Please design the guiding wheel for a portal that rolls on two flat floor tracks. Two of these run on one track and keep the whole portal straight; the other track has no guidance.

- Track: flat stainless bar. On it, in line with the wheels' middle, stands a rib 10 mm wide and 6 mm high.
- Axle: fixed, 20 mm in diameter, its centre 40 mm above the track's face.
- Bearings: two sealed 6204 (20 x 47 x 14 mm) in each wheel.
- Space: the wheel sits inside a hollow beam, 74 mm clear across, in a slot 96 mm long.
- Load: 2.1 kN on each wheel, at 0.3 m/s over 1.44 m, up to 80 passes an hour.
- Surroundings: wet floor with glass grit.

Yearly need: 60.

With the axle 40 mm above the track, the tread must be 80 mm in diameter. It goes in through the 96 mm slot with 8 mm to spare at each end.

The wheel straddles the rib with a groove 11 mm wide and 7 mm deep. This gives 0.5 mm of play on each side and 1 mm over the rib's top, so the load stays on the tread and never on the rib. At 50 mm width, about 38 mm of tread still bears.

I turn it from stainless 303 bar, which resists the wet and cuts more freely than 304. For 60 a year a casting pattern would not pay.

A seat of 46.98 mm is bored 14 mm deep from each side, a light press for the 47 mm bearings. Between the seats a web with a 41 mm bore gives both outer rings a shoulder. The groove lies over this web, where 12.5 mm of metal remains beneath it. The outer edges have 0.5 mm chamfers, which also lead the bearings in.

The model, in CadQuery:

```python
"""Grooved wheel."""

import cadquery as cq

LEAD_IN = 0.5
WHEEL_D = 80
WHEEL_W = 50
WHEEL_WEB_D = 41
WHEEL_BEARING = (20, 28.6, 47, 14)  # 6204: bore, inner ring, outside, width
WHEEL_SEAT_D = 46.98
RIB_W = 10
RIB_H = 6
RIB_PLAY = 1

grooved = True

tread = (
    cq.Workplane("XY")
    .circle(WHEEL_D / 2)
    .extrude(WHEEL_W / 2, both=True)
    .faces(">Z")
    .workplane()
    .cboreHole(WHEEL_WEB_D, WHEEL_SEAT_D, WHEEL_BEARING[3])
    .faces("<Z")
    .workplane()
    .hole(WHEEL_SEAT_D, WHEEL_BEARING[3])
)
tread = tread.faces("<Z or >Z").edges().chamfer(LEAD_IN)

if grooved:
    groove = (
        cq.Workplane("XZ")
        .moveTo(WHEEL_D / 2, 0)
        .rect(2 * (RIB_H + RIB_PLAY), RIB_W + RIB_PLAY)
        .revolve(360, (0, 0, 0), (0, 1, 0))
    )
    tread = tread.cut(groove)

result = tread
```
